Inside a robot's wrist, a short spindle takes the drive from a mitre gear to a reducer. Design the holder for its bearings, so that spindle, bearings and gear can be put together on the bench and pushed in as one.

All depths are from the wrist's seat for the reducer. The wrist's bore is 48 mm down to 10 deep, then 36 mm down to 47. The reducer's spigot, 48 across, fills the first 2 mm and is to hold the cartridge in place. The spindle's two ball bearings, 15 × 28 × 7, lie at 8 to 15 and 32 to 39, with a 17 mm spacer between their inner rings. A lip seal, 28 outside and 6 wide, lies at 40 to 46. The gear begins at 48.

The gear side is full of grease, which must not pass outside the cartridge either. Speed is up to 3,800 rpm, with at most 1.3 N m. Castings vary a little in depth. 400 a year.

Loads are tiny, so this is about fits. I turn it from C45, because steel bores keep their fit on the bearings as the wrist warms up.

The body is 35.97 mm and slides into the 36 bore. A 47.6 mm collar, 8 long, lands on the step at 10 deep and ends where the reducer's spigot begins. If it were long, the reducer would not seat; if short, the cartridge would rattle. So its end face is ground to suit each wrist, for a nip of 0.02 mm at most.

Both bearings sit in 28.02 mm bores, in which their outer rings slide. A 25 mm land between them makes two shoulders. It is 0.1 mm shorter than the spacer, so the bearings run with a little end play and are never clamped against each other. The first bore runs on to take the lip seal.

An O-ring groove, 33 mm at its floor, closes the outside. I put it over the 25 mm land, where 4 mm of wall remain.

The model, in CadQuery:

```python
"""Bearing cartridge. z = 0 is where the axes of the mitre gears cross; the wrist's seat for the reducer is at z = 76, and depths run from it toward -z."""

import math
import cadquery as cq

SLIP = 0.03
EDGE = 0.5
SLIDE, END_PLAY = 0.02, 0.1  # the play of a bearing's sliding ring, across and along; its other ring is pressed


def stepped(start, outside, inside, edge=EDGE):
    """The (r, z) outline of a round piece from its steps (diameter, where it ends), with its corners chamfered."""
    def side(steps, way):
        points, z0 = [], start
        for k, (d, z1) in enumerate(steps):
            for z, other, inward in ((z0, steps[k - 1][0] if k else None, 1), (z1, steps[k + 1][0] if k + 1 < len(steps) else None, -1)):
                c = edge if other is None or way * (d - other) > 0 else 0
                points += [(d / 2 - way * c, z), (d / 2, z + inward * c)][::inward]
            z0 = z1
        return [p for k, p in enumerate(points) if not k or math.dist(p, points[k - 1]) > 1e-6]
    return side(outside, 1) + side(inside, -1)[::-1]


# CSG-17-2UH, from its output face toward its input
WAVE_6_REAR = 37  # the rear face of the flange
WAVE_6_SPIGOT_D, WAVE_6_SPIGOT_T = 48, 2
WAVE_6_HUB_END = 45  # the input end of the wave generator

B_6902 = (15, 28, 7)
SEAT_6902 = B_6902[1] + SLIDE
CORD = 2
GROOVE_W = 2.7
CARTRIDGE_D = 36
OUT_6 = 113
SEAT_6 = OUT_6 - WAVE_6_REAR
HUB_6 = OUT_6 - WAVE_6_HUB_END
HOLDER_START = 30
CARTRIDGE_RING_Z = 57
COLLAR_X = 66
SPACER_L = 17
CARTRIDGE_BEARINGS = (HUB_6 - 2 * B_6902[2] - SPACER_L, HUB_6 - B_6902[2])
CARTRIDGE_BORES = [
    (SEAT_6902, CARTRIDGE_BEARINGS[0] + B_6902[2]),
    (25, CARTRIDGE_BEARINGS[1] - END_PLAY),
    (SEAT_6902, CARTRIDGE_BEARINGS[1] + B_6902[2]),
]
CARTRIDGE_END = SEAT_6 - WAVE_6_SPIGOT_T  # the collar is ground to suit, so that the spigot of reducer 6 nips it by 0.02 at most as the flange seats
CARTRIDGE = stepped(
    HOLDER_START,
    [(CARTRIDGE_D - SLIP, COLLAR_X), (WAVE_6_SPIGOT_D - 0.4, CARTRIDGE_END)],
    [*CARTRIDGE_BORES, (30, CARTRIDGE_END - 2), (40, CARTRIDGE_END)],
)


def ring_root(d):
    """The floor of the groove in a spigot whose O-ring seals a bore of that diameter."""
    return d - 1.5 * CORD


def ring_groove(d, z):
    return (
        cq.Workplane("XY", origin=(0, 0, z - GROOVE_W / 2))
        .circle(d / 2 + 1)
        .circle(ring_root(d) / 2)
        .extrude(GROOVE_W)
    )


def sealed_piece(profile, d, z):
    """A round piece with an O-ring's groove in its spigot."""
    return (
        cq.Workplane("XZ")
        .polyline(profile)
        .close()
        .revolve(360, (0, 0, 0), (0, 1, 0))
        .cut(ring_groove(d, z))
    )


result = sealed_piece(CARTRIDGE, CARTRIDGE_D, CARTRIDGE_RING_Z)
```
